A water tank, 5 kg when full, is lifted out of its dock and carried by a folding handle. Reckon with 100 N for a jerk. Each product has two tanks, so we need 400,000 handles a year.

The hinge axis runs across the tank's middle, 5.4 mm above its top face. At each end the tank offers a pair of lugs with 3.3 mm holes; the space between them runs from 70.25 to 83.85 mm out from the middle. A steel pin, 3 mm thick and 20 long, goes through each pair. Folded down, the handle rests on a bar whose top is 3 mm below the axis, 68 to 70 mm away from it. Nothing may then rise more than 5 mm above the axis or stick out past the tank's sides, 86.5 mm from its middle. The hands are wet.

The lugs hold each leg between them, so the pins work in double shear and the handle becomes a flat U. It is moulded in ABS, 6 mm thick, with legs and crossbar 13 mm wide. That leaves about 0.3 mm beside each lug.

The crossbar's outer edge is 70 mm from the axis. This reaches the rest bar and leaves 57 mm of hand room above the axis when the handle is up. The outer corners have a 24 mm radius.

A channel in the underside, 9 mm wide and 4 deep, leaves 2 mm walls that cool evenly. With 100 N spread over a 90 mm hand, the crossbar sees 50 x 54.5 / 132 = 21 MPa. The leg ends stay solid. Behind each pin 1.5 mm remains, sheared by 50 / (2 x 1.5 x 13) = 1.3 MPa.

Two slides form the 2.98 mm bores. The pins' knurls bite there, so the pins turn in the lugs.

The model, in CadQuery:

```python
"""Tank handle. About its hinge, lying flat."""

import cadquery as cq

DRAFT = 1
KNURLED = 0.02  # a hole is so much under its pin's core; the knurl, 0.25 larger, cuts in and isn't drawn
TANK_SIZE = (173, 236)
TANK_WALL = 2.6
HANDLE_REACH = 70
HANDLE_WIDE = 13

x = TANK_SIZE[0] / 2 - TANK_WALL - 0.3


def outline(by, top=3):
    """The handle's outline, inset by so much at its sides and its grip, open to extrude from z = -3."""
    side, bottom, r = x - by, by - HANDLE_REACH, 24 - by
    return (
        cq.Workplane("XY", origin=(0, 0, -3))
        .moveTo(-side, top)
        .lineTo(-side, bottom + r)
        .tangentArcPoint((r, -r))
        .lineTo(side - r, bottom)
        .tangentArcPoint((r, r))
        .lineTo(side, top)
        .close()
    )


# the groove in the underside, narrowing toward its floor
groove = outline(2, -3.4).extrude(4, taper=DRAFT).cut(outline(HANDLE_WIDE - 2).extrude(4, taper=-DRAFT))

# the hinge pins' holes, through both arms
handle_cores = cq.Workplane("YZ").circle((3 - KNURLED) / 2).extrude(TANK_SIZE[0] / 2 - TANK_WALL, both=True)

handle = (
    outline(0)
    .extrude(6, taper=DRAFT)
    .cut(outline(HANDLE_WIDE, 10).extrude(6, taper=-DRAFT))
    .cut(groove)
    .cut(handle_cores)
)

result = handle
```
